Clamped between fork and slewing ring of an AGV wheel, this piece carries everything that works the steering; 500 a year. From the steering axis and the fork's top: a 99.97 mm spigot, eight M8 from 22.5° on a 126 mm circle and a 6 mm dowel at 135° locate it; a reducer (40 mm spigot, four M5 on 52 mm) hangs at radius 130 mm and 50°, an encoder (20 mm pilot, three M3 on 30 mm) at 124 mm and 84°; two adjustable microswitches sit 4 mm up at 116 mm, 20° and 100°, each on two M2 screws 9.5 mm apart and 2 mm further out, and its lead goes down at 126 mm through a sleeve that wants a 5.5 mm hole; a sensor at 96 mm and 240°, on a bracket with two M4 screws 11 mm apart at 77.5 mm, wants no steel within 14 mm. Leads rise through the middle, out to 60 mm on both sides along 0° and 180°. A fixed cam, 26° wide and centred at 240° when straight, sweeps radius 89.5 to 104 mm from 4 mm up and must be stopped at 132° each way, and the reducer's pinion pushes with 3.1 kN, 23 mm up.

Everything lies in one plane, so this is a flat plate: 8 mm S235, laser cut. The centre distances set the gears' backlash, so the three bores and the switch beds are milled in one set-up.

The shape is a disc of 88 mm radius, which passes inside the cam with 1.5 mm to spare, plus a lobe round 60° for reducer, encoder and switches. The lobe's neck is cut back to 35° either side, and its edges meet the cam at 180 − 35 − 13 = 132°.

That neck is about 101 mm wide. If the whole 3.1 kN bent it over the 19 mm from the plate's middle to the teeth, it would see 59 N m on 1,077 mm³, or 55 MPa.

Rebates leave 4 mm under the switches, and 5.5 mm radial slots let each be set. Two notches of 14 mm radius widen the middle bore for the leads, and a round cut-out of 14 mm radius keeps steel away from the sensor.

The part in FreeCAD (millimetres):

```python
"""Steering plate."""

import FreeCAD as App
import Part
from FreeCAD import Vector
from math import acos, asin, atan2, cos, degrees, hypot, radians, sin

PLATE_T = 8
EDGE_BREAK = 0.3  # a chamfer mill takes it off cut edges that a hand or a lead meets; it is drawn on the three bores only
PIN_PLAY = 0.2  # goes on a drilled hole that a dowel only clocks or keeps
CLEAR = {2: 2.4, 3: 3.4, 4: 4.5, 5: 5.5, 6: 6.6, 8: 9}  # ISO 273 medium
RING_GEAR = (2, 104, 0, 0.08)
PINION = (2, 26, 0, 0.08)
ENCODER_GEAR = (2, 20, 0, 0.08)
PINION_AT, ENCODER_AT = 50, 84  # degrees round the steering axis
PINION_R = RING_GEAR[0] * (RING_GEAR[1] + PINION[1]) / 2
ENCODER_R = RING_GEAR[0] * (RING_GEAR[1] + ENCODER_GEAR[1]) / 2
GEARMOTOR_TURN = PINION_AT - 45  # a diagonal of the reducer's square rear flange, where the motor sits, points at the steering axis
INNER_BORE = 100
RING_SCREW_R = 63
RING_SCREWS = [22.5 + 45 * k for k in range(8)]
DOWEL_AT = 135
DOWEL_D = 6
PLATE_R, LOBE_AT, LOBE_HALF, LOBE_R, LOBE_CORNER = 88, 60, 44, 134, 5
PINION_PAD, ENCODER_PAD = 33, 23  # radii of the lobe round gearmotor and encoder
STOP_HALF, STOP_R = 35, 105.5  # under the ring the lobe is cut back: it meets the cam at 132 degrees
CABLE_NOTCH_X, CABLE_NOTCH_R = 46, 14  # in the plate's bore, over the fork's cable ways
SWITCH_AT, SWITCH_R = (LOBE_AT - 40, LOBE_AT + 40), 116
SWITCH_HOLES = 9.5
SWITCH_HOLE_Y = 2
SWITCH_BED, SWITCH_BED_CORNER, SWITCH_BED_T = (26, 28), 3.5, 4  # a rebate in each edge of the lobe, and the plate left under it
SWITCH_BED_X = 2
SWITCH_SLOT = (5.5, 2.5)  # each switch is slid in or out until it opens at 123 degrees
LEAD_Y = 10
LEAD_HOLE = 5.5
CAM_AT = LOBE_AT + 180
SENSOR_R = 96
SENSOR_ROOM = 14  # radius round its axis that the steel plate leaves free
BRACKET_HOLES = [Vector(-18.5, -5.5, 0), Vector(-18.5, 5.5, 0)]
REDUCER_SPIGOT, REDUCER_SCREW_R, REDUCER_SCREWS = 40, 26, range(0, 360, 90)  # four M5 on a 52 circle
ENCODER_PILOT = 20
ENCODER_SCREW_R, ENCODER_SCREWS = 15, (60, 180, 300)  # three M3 on a 30 circle


def polar(r, angle):
    return Vector(r * cos(radians(angle)), r * sin(radians(angle)), 0)


def circle_of(r, angles):
    return [polar(r, a) for a in angles]


def line(a, b):
    return Part.LineSegment(a, b).toShape()


def arc(a, b, c):
    return Part.Arc(a, b, c).toShape()


def plate_outline():
    """A disc, and a lobe whose straight edges point at the axis; its neck under the ring makes the hard stops."""
    first, last = LOBE_AT - LOBE_HALF, LOBE_AT + LOBE_HALF
    first_stop, last_stop = LOBE_AT - STOP_HALF, LOBE_AT + STOP_HALF
    inset = degrees(asin(LOBE_CORNER / (LOBE_R - LOBE_CORNER)))
    pads = [(polar(LOBE_R - LOBE_CORNER, first + inset), LOBE_CORNER), (polar(PINION_R, PINION_AT), PINION_PAD),
            (polar(ENCODER_R, ENCODER_AT), ENCODER_PAD), (polar(LOBE_R - LOBE_CORNER, last - inset), LOBE_CORNER)]
    normals = [first - 90]
    for (a, ra), (b, rb) in zip(pads, pads[1:]):
        step = b - a
        normals.append(degrees(atan2(step.y, step.x) - acos((ra - rb) / step.Length)) % 360)
    normals.append(last + 90)
    edges = []
    here = polar(STOP_R, first)
    for (centre, r), a, b in zip(pads, normals, normals[1:]):
        start, middle, end = (centre + polar(r, t) for t in (a, a + (b - a) % 360 / 2, b))
        edges += [line(here, start), arc(start, middle, end)]
        here = end
    edges += [
        line(here, polar(STOP_R, last)),
        arc(polar(STOP_R, last), polar(STOP_R, (last + last_stop) / 2), polar(STOP_R, last_stop)),
        line(polar(STOP_R, last_stop), polar(PLATE_R, last_stop)),
        arc(polar(PLATE_R, last_stop), polar(PLATE_R, CAM_AT), polar(PLATE_R, first_stop)),
        line(polar(PLATE_R, first_stop), polar(STOP_R, first_stop)),
        arc(polar(STOP_R, first_stop), polar(STOP_R, (first + first_stop) / 2), polar(STOP_R, first)),
    ]
    return Part.Face(Part.Wire(edges))


def switch_bed():
    width, length = SWITCH_BED
    bed = Part.makeBox(width, length, PLATE_T, Vector(-width / 2, -length / 2, SWITCH_BED_T))
    return bed.makeFillet(SWITCH_BED_CORNER, [e for e in bed.Edges if e.BoundBox.ZLength > PLATE_T / 2])


def switch_slot():
    r = SWITCH_SLOT[1] / 2
    y = SWITCH_SLOT[0] / 2 - r
    wire = Part.Wire([
        line(Vector(r, -y, 0), Vector(r, y, 0)),
        arc(Vector(r, y, 0), Vector(0, y + r, 0), Vector(-r, y, 0)),
        line(Vector(-r, y, 0), Vector(-r, -y, 0)),
        arc(Vector(-r, -y, 0), Vector(0, -y - r, 0), Vector(r, -y, 0)),
    ])
    return Part.Face(wire).extrude(Vector(0, 0, PLATE_T))


def shifted(at, r, turn, points):
    """Points of a part that stands at radius r and angle at, and is turned by turn."""
    rotation = App.Rotation(Vector(0, 0, 1), turn)
    return [polar(r, at) + rotation.multVec(p) for p in points]


def pos(x, y):
    return App.Placement(Vector(x, y, 0), App.Rotation())


REDUCER_HOLES = shifted(PINION_AT, PINION_R, GEARMOTOR_TURN, circle_of(REDUCER_SCREW_R, REDUCER_SCREWS))
ENCODER_HOLES = shifted(ENCODER_AT, ENCODER_R, ENCODER_AT, circle_of(ENCODER_SCREW_R, ENCODER_SCREWS))
SWITCH_PLACES = [App.Placement(polar(SWITCH_R, a), App.Rotation(Vector(0, 0, 1), a - 90)) for a in SWITCH_AT]
SWITCH_SCREWS = [place * pos(side * SWITCH_HOLES / 2, SWITCH_HOLE_Y) for place in SWITCH_PLACES for side in (-1, 1)]
SWITCH_BEDS = [place * pos(side * SWITCH_BED_X, 0) for place, side in zip(SWITCH_PLACES, (1, -1))]
LEAD_HOLES = [polar(SWITCH_R + LEAD_Y, a) for a in SWITCH_AT]
BRACKET_SCREWS = shifted(CAM_AT, SENSOR_R, CAM_AT, BRACKET_HOLES)
PLATE_BORES = [(Vector(0, 0, 0), INNER_BORE), (polar(PINION_R, PINION_AT), REDUCER_SPIGOT), (polar(ENCODER_R, ENCODER_AT), ENCODER_PILOT)]

plate = plate_outline().extrude(Vector(0, 0, PLATE_T))
plate = plate.cut(Part.makeCylinder(SENSOR_ROOM, PLATE_T, polar(SENSOR_R, CAM_AT)))

# upright edges at the neck, the stops and the sensor's room
corners = [e for e in plate.Edges if e.BoundBox.ZLength > PLATE_T / 2
           and min(abs(hypot(e.CenterOfMass.x, e.CenterOfMass.y) - r) for r in (PLATE_R, STOP_R)) < 0.01]
plate = plate.makeFillet(1, corners)

for centre, d in PLATE_BORES:
    plate = plate.cut(Part.makeCylinder(d / 2, PLATE_T, centre))
# only the rims of the bores are full circles here
plate = plate.makeChamfer(EDGE_BREAK, [e for e in plate.Edges if len(e.Vertexes) == 1])

# a notch for the leads on each side of the middle bore
for x in (-CABLE_NOTCH_X, CABLE_NOTCH_X):
    plate = plate.cut(Part.makeCylinder(CABLE_NOTCH_R, PLATE_T, Vector(x, 0, 0)))

for place in SWITCH_BEDS:
    plate = plate.cut(switch_bed().transformed(place.toMatrix()))
for place in SWITCH_SCREWS:
    plate = plate.cut(switch_slot().transformed(place.toMatrix()))

for places, d in ((circle_of(RING_SCREW_R, RING_SCREWS), CLEAR[8]), (REDUCER_HOLES, CLEAR[5]), (ENCODER_HOLES, CLEAR[3]),
                  (LEAD_HOLES, LEAD_HOLE), (BRACKET_SCREWS, 4), ([polar(RING_SCREW_R, DOWEL_AT)], DOWEL_D + PIN_PLAY)):
    for place in places:
        plate = plate.cut(Part.makeCylinder(d / 2, PLATE_T, place))

result = plate.removeSplitter()
Part.show(result)
```
